- Job: one of four equal planks that form the fixed bed of a desktop engraving router. Work is clamped on top.
- Supports: two cross members, each 20 mm wide, with outer faces 600 mm apart and 560 mm clear between them. The plank lies on both and is held from below.
- Neighbours: the planks lie side by side at 81 mm pitch and must not touch.
- Height: no more than 25 mm above the cross members.
- Clamping: M5 nuts must be usable anywhere along the length, in rows no more than 25 mm apart.
- Load: 100 N at mid-span, possibly all on one plank, with no more than 0.5 mm of sag.
- Wood and plastic chips, indoors.
- 2,000 a year.

Clamping rows along the whole length call for a slotted section, and a standard V-slot extrusion in 6063-T6 has them already. Sawing it to 600 mm is the only shaping, so the part needs no tooling.

I take the 20 x 80 size. It leaves a 1 mm gap at 81 mm pitch and gives four slots on top, 20 mm apart, with 6.2 mm openings. The same slots underneath take the nuts that hold the plank down, so no hole is drilled and the ends stay untapped.

The top and bottom skins are 1.8 mm thick. Alone they give a second moment of about 14,600 mm4. With 100 N at mid-span the sag is 100 x 560³ / (48 x 69,000 x 14,600) = 0.36 mm, within the 0.5 mm allowed. The inner webs add some stiffness that I don't count.

CAD program (build123d, mm):

```python
"""Bed plank, drawn standing on end: its length runs along z, and its top and underside face along y."""

from build123d import *

CELL = 20
PROFILE_R = 1.5
CORE_D = 4.2
CORE_THREAD = 14
LIP = 1.8
SLOT_DEPTH = 6.1
SLOT_HALF = [(4.6, 10), (3.1, 8.5), (3.1, CELL / 2 - LIP), (5.5, CELL / 2 - LIP), (5.5, 6.55), (2.85, CELL / 2 - SLOT_DEPTH)]
CAVITY_QUARTER = [(2.7, CELL / 2 - LIP), (2.7, 6.25), (SLOT_DEPTH, 2.85)]
FRAME_W = 400
FRAME_L = 600
RAIL_X = (FRAME_W - CELL) / 2
B625 = (5, 8.5, 16, 5)  # bore, inner ring, outside, width
SHIM = (5.3, 10, 1)
STACK = 2 * B625[3] + SHIM[2]
SPACER_L = 6
STAND_OFF = SPACER_L + SHIM[2] + STACK / 2  # sets the length of the beams only, not of this plank
BEAM_L = 2 * (RAIL_X + STAND_OFF)
Z_RAIL_L = 180


def both_sides(half):
    """A closed outline from its right half."""
    return half + [(-x, y) for x, y in reversed(half)]


def v_slot(cells):
    """The section of a V-slot profile, its cells in a row along x."""
    with BuildSketch() as slot:
        Polygon(*reversed(both_sides(SLOT_HALF)), align=None)
    with BuildSketch() as section:
        RectangleRounded(cells * CELL, CELL, PROFILE_R)
        with GridLocations(CELL, 0, cells, 1):
            Circle(CORE_D / 2, mode=Mode.SUBTRACT)
            add(slot.sketch, mode=Mode.SUBTRACT)
            add(slot.sketch, rotation=180, mode=Mode.SUBTRACT)
        for end in (-1, 1):
            with Locations((end * (cells - 1) * CELL / 2, 0)):
                add(slot.sketch, rotation=-90 * end, mode=Mode.SUBTRACT)
        if cells > 1:
            with GridLocations(CELL, 0, cells - 1, 1):
                Polygon(*reversed(both_sides(CAVITY_QUARTER + [(x, -y) for x, y in reversed(CAVITY_QUARTER)])), align=None, mode=Mode.SUBTRACT)
    return section.sketch


PROFILES = {
    "Side rail": (4, FRAME_L, [0, 1]),
    "Bed plank": (4, FRAME_L, []),
    "Bed strip": (1, FRAME_L, []),
    "Cross member": (2, FRAME_W, []),
    "Beam": (3, BEAM_L, [0, 1, 2]),
    "Rear beam": (2, BEAM_L, [0, 1]),
    "Z rail": (3, Z_RAIL_L, [0, 1, 2]),
}


def tapped_ends(name):
    """Mouth and direction of each M5 thread in a profile's ends."""
    cells, length, cores = PROFILES[name]
    return [(((k - (cells - 1) / 2) * CELL, 0, z), way) for k in cores for z, way in ((0, 1), (length, -1))]


name = "Bed plank"

cells, length, _ = PROFILES[name]
section = v_slot(cells)
with BuildPart() as bar:
    extrude(section, amount=length, dir=(0, 0, 1))
    for at, way in tapped_ends(name):
        with Locations(Plane(at, z_dir=(0, 0, -way))):
            Hole(5 / 2, CORE_THREAD)

result = bar.part
```
